Two upright plates flank the central space of a tracked carrier; design one. It is welded round the cabin and holds the axles' inner ends. Points are y/z from the vehicle's middle and the ground.

Cabin section, mid-lines of 8 mm plate, both halves alike: 690/480, 690/620, 915/845, 1111/845, 863/1580, 471/1580, 246/1805, 246/2110.

Axles of 50: ±640/1975, -350/310 and 510/310, the last two pressing with 12.5 kN each. At -1135/425 an 80 square tongue slides ±50 along y between 10 mm gibs, on M8 40 apart in two rows of four, 136.5 apart; its ram has four M10, 100×76, at -900/425. Drive: a welded pad bored 204 at 1135/425, twelve M12 on 236.

The outer skin lies 400 out from ±995/595 and ±548/1920, with edges rounded to 38. Air must pass near z 1700. Drilling lists cover skin, coolers, pump, hydraulic power pack, hoses and the brake's lead. 240 a year.

This is a flat ring with many holes, so I laser-cut it from 15 mm 5052-H32 plate, the same alloy as the cabin it is welded to. At a road wheel's pivot, 12.5 kN on 50 x 15 mm is 17 MPa.

The outline lies 362 out from the corner centres, which is the skin's 400 less its 38 rounding, so the skin's flat sides lie on the plate. The opening follows the cabin's outside with 2 mm to spare all round. A folded and welded cabin 2.2 m long strays by up to 4 mm even in careful work, and the plate has to slide over it; 0.1 all round would take up only 0.2 of that. A fillet weld still bridges the gap if its leg grows with it.

Welding will move the plate, so the axle holes are opened to 50.5 in line afterwards. The program draws them finished; the laser must cut them to 44, which leaves 3.25 a side to bore. The drive's hole is 210, clear of the pad's bore of 204, because the pad does the centring. The tensioner's window is 180 x 100.5: the tongue with its travel one way, and tongue, two gibs and 0.5 of play the other. Its ends serve as stops.

Six holes of 80, three in front and three behind, let the cooling air through.

The part in CadQuery (millimetres):

```python
"""Inner frame, laid flat: X is the brief's y, toward the rear, Y is its z, up from the ground, and Z is the plate's thickness."""

import math
import cadquery as cq

LOW_Y, LOW_Z, TOP_Y, TOP_Z = 1135, 425, 640, 1975
AXLE_HOLE = 50.5
TAKE_UP, TONGUE, BLOCK, SLIDE_PLAY = 50, 80, (120, 100, 44), 0.5
GIB = (166, 42, 10, 8)
GIB_SCREWS = (40, 4, 28)
COUPLER = (40, 45)
RAM_OUT = 60
BARREL_L = 140
CYLINDER_FEET = (100, 76)
ACCUMULATOR_AT = (-640, 360)
HOSE_Z = 445
ROAD_Y = 80
PIVOT_Y = 430
PIVOT_Z = 310
ROAD_RAM_AT = (320, 420)
POWER_Z = 305
POWER_SCREWS = (80, 44)
HOSE_HOLE = 36
RAM_PORTS = 120
HOUSING_PCD = 236
DRIVE_BOLTS = 12
SHIELD_D = 204
BRAKE_LEAD_R = 155
WELD_STOCK = 3
HULL_LOW, HULL_TOP, HULL_R = (995, 595), (548, 1920), 400
LEAN = math.degrees(math.atan2(HULL_LOW[0] - HULL_TOP[0], HULL_TOP[1] - HULL_LOW[1]))
FRAME_T = 15
AIR_HOLES, AIR_HOLE_Z, AIR_HOLE_D = (520, 640, 760), 1700, 80
TUB_T = 8
TUB_BEND = 12
TUB_R = 190
TUB_PLAY = 2  # all round, so that the plate slides over the welded cabin
FLOOR_Z, WELL_Y, SHELF_Z, CEILING_Z, ROOF_Y, WELL_CUT = 480, 690, 845, 1580, 246, 225
SPINE_BLEND = 38
SPINE_SCREW_R = 340
LOUVRE_S = (260, 880)
UPPER_HOOD_SCREWS, LOWER_HOOD_SCREWS = ((910, 1020), (30, 230)), ((170, 230), (665, 730))  # up the end, along the run
LOUVRE_SCREWS, BELLY_SCREWS = (290, 850), (-600, -160, 160, 600)
COOLER_S = sum(LOUVRE_S) / 2
COOLER_R = 300
COOLER_SCREWS = (380, 28)
PUMP_AT = (150, 270)
CLEAR = {3: 3.4, 4: 4.5, 5: 5.5, 6: 6.6, 8: 9, 10: 11, 12: 13.5, 16: 17.5}


def polar(centre, r, angle):
    return centre[0] + r * math.cos(math.radians(angle)), centre[1] + r * math.sin(math.radians(angle))


def on_side(s, r, end=1):
    """The point s up the hull's sloping end from its lower corner centre, and r out."""
    y, z = polar(polar(HULL_LOW, s, 90 + LEAN), r, LEAN)
    return end * y, z


def side_at(z, r):
    """The point of the sloping end, r out, that lies at height z."""
    return on_side((z - on_side(0, r)[1]) / math.cos(math.radians(LEAN)), r)


def mirrored(half):
    """A closed outline from its right half."""
    return [*half, *[(-u, v) for u, v in reversed(half) if u]]


def both(points):
    return [(end * u, v) for u, v in points for end in (1, -1)]


def outline(r):
    """The hull's rounded trapezoid."""
    return cq.Workplane("XY").polyline(mirrored([HULL_LOW, HULL_TOP])).close().offset2D(r)


ROAD_ENDS = {"front": -1, "rear": 1}
PIVOTS = {end: (ROAD_Y + end * PIVOT_Y, PIVOT_Z) for end in ROAD_ENDS.values()}
RAM_PINS = {end: (y + end * ROAD_RAM_AT[0], ROAD_RAM_AT[1]) for end, (y, _) in PIVOTS.items()}
HOSE_HOLES = {end: (y - end * RAM_PORTS, z) for end, (y, z) in RAM_PINS.items()}
POWER_HOLES = [(ROAD_Y + u * POWER_SCREWS[0] / 2, POWER_Z + v * POWER_SCREWS[1] / 2) for u in (-1, 1) for v in (-1, 1)]
FLOOR_HALF = [(WELL_Y, FLOOR_Z), (WELL_Y, SHELF_Z - WELL_CUT), (WELL_Y + WELL_CUT, SHELF_Z)]
WALL_CORNERS = [side_at(SHELF_Z, TUB_R), side_at(CEILING_Z, TUB_R)]
ROOF_HALF = [(ROOF_Y + WELL_CUT, CEILING_Z), (ROOF_Y, CEILING_Z + WELL_CUT), (ROOF_Y, HULL_TOP[1] + TUB_R)]
CYLINDER_Y = -LOW_Y + BLOCK[0] / 2 + COUPLER[1] + RAM_OUT + BARREL_L / 2
WINDOW_H = TONGUE + SLIDE_PLAY + 2 * GIB[2]
UPPER_HOOD_HOLES = [*[on_side(s, SPINE_SCREW_R) for s in UPPER_HOOD_SCREWS[0]], *[(y, HULL_TOP[1] + SPINE_SCREW_R) for y in UPPER_HOOD_SCREWS[1]]]
LOWER_HOOD_HOLES = [*[on_side(s, SPINE_SCREW_R) for s in LOWER_HOOD_SCREWS[0]], *[(y, HULL_LOW[1] - SPINE_SCREW_R) for y in LOWER_HOOD_SCREWS[1]]]
LOUVRE_HOLES = [on_side(s, SPINE_SCREW_R) for s in LOUVRE_SCREWS]
BELLY_HOLES = [(y, HULL_LOW[1] - SPINE_SCREW_R) for y in BELLY_SCREWS]
COOLER_HOLES = [on_side(COOLER_S + u * COOLER_SCREWS[0] / 2, COOLER_R + v * COOLER_SCREWS[1] / 2) for u in (-1, 1) for v in (-1, 1)]
PUMP_HOLES = [on_side(PUMP_AT[0] + s, PUMP_AT[1], -1) for s in (-30, 30)]


def tub_plan(grow):
    """The cabin's section, grown from the middle of its plates."""
    points = mirrored([*FLOOR_HALF, *WALL_CORNERS, *ROOF_HALF])
    section = cq.Wire.makePolygon([cq.Vector(u, v, 0) for u, v in points], close=True)
    section = section.fillet2D(TUB_BEND + TUB_T / 2, section.Vertices())
    return cq.Workplane("XY").add(section).toPending().offset2D(grow)


AXLE_SEATS = [*both([(TOP_Y, TOP_Z)]), *PIVOTS.values()]


def frame_plan(r):
    """The outline with the cabin's opening, the axle holes, and the tensioner's window and holes. The axle holes are drawn as they are after welding, opened out in line."""
    tensioner = cq.Workplane("XY", origin=(-LOW_Y, LOW_Z, 0))
    window = tensioner.rect(TONGUE + 2 * TAKE_UP, WINDOW_H).extrude(FRAME_T).edges("|Z").fillet(6.5)
    gib_holes = (
        cq.Workplane("XY", origin=(-LOW_Y, LOW_Z, 0))
        .rarray(GIB_SCREWS[0], TONGUE + SLIDE_PLAY + 2 * GIB_SCREWS[2], GIB_SCREWS[1], 2)
        .circle(4)
        .extrude(FRAME_T)
    )
    cylinder_holes = (
        cq.Workplane("XY", origin=(CYLINDER_Y, LOW_Z, 0))
        .rarray(*CYLINDER_FEET, 2, 2)
        .circle(5)
        .extrude(FRAME_T)
    )
    return (
        outline(r)
        .extrude(FRAME_T)
        .cut(tub_plan(TUB_T / 2 + TUB_PLAY).extrude(FRAME_T))
        .cut(window)
        .cut(gib_holes)
        .cut(cylinder_holes)
        .faces(">Z")
        .workplane(origin=(0, 0, 0))
        .pushPoints(AXLE_SEATS)
        .hole(AXLE_HOLE)
        .pushPoints([(ACCUMULATOR_AT[0], HOSE_Z)])
        .hole(CLEAR[10])
    )


drive_holes = (
    cq.Workplane("XY", origin=(LOW_Y, LOW_Z, 0))
    .circle(SHIELD_D / 2 + WELD_STOCK)  # the drive's pilot is in its pad
    .polarArray(HOUSING_PCD / 2, 0, 360, DRIVE_BOLTS)
    .circle(CLEAR[12] / 2)
    .extrude(FRAME_T)
)

frame = (
    frame_plan(HULL_R - SPINE_BLEND)
    .cut(drive_holes)
    .faces(">Z")
    .workplane(origin=(0, 0, 0))
    .pushPoints(both([(y, AIR_HOLE_Z) for y in AIR_HOLES]))  # the radiator's air leaves by the front ones, and the resistor's enters by the rear ones
    .hole(AIR_HOLE_D)
    .pushPoints([*both(UPPER_HOOD_HOLES + LOWER_HOOD_HOLES + LOUVRE_HOLES), *BELLY_HOLES])
    .hole(6)
    .pushPoints([(LOW_Y - BRAKE_LEAD_R, LOW_Z), *POWER_HOLES])
    .hole(CLEAR[10])
    .pushPoints(list(HOSE_HOLES.values()))
    .hole(HOSE_HOLE)
    .pushPoints([*both(COOLER_HOLES), *PUMP_HOLES])
    .hole(CLEAR[8])
)

result = frame
```
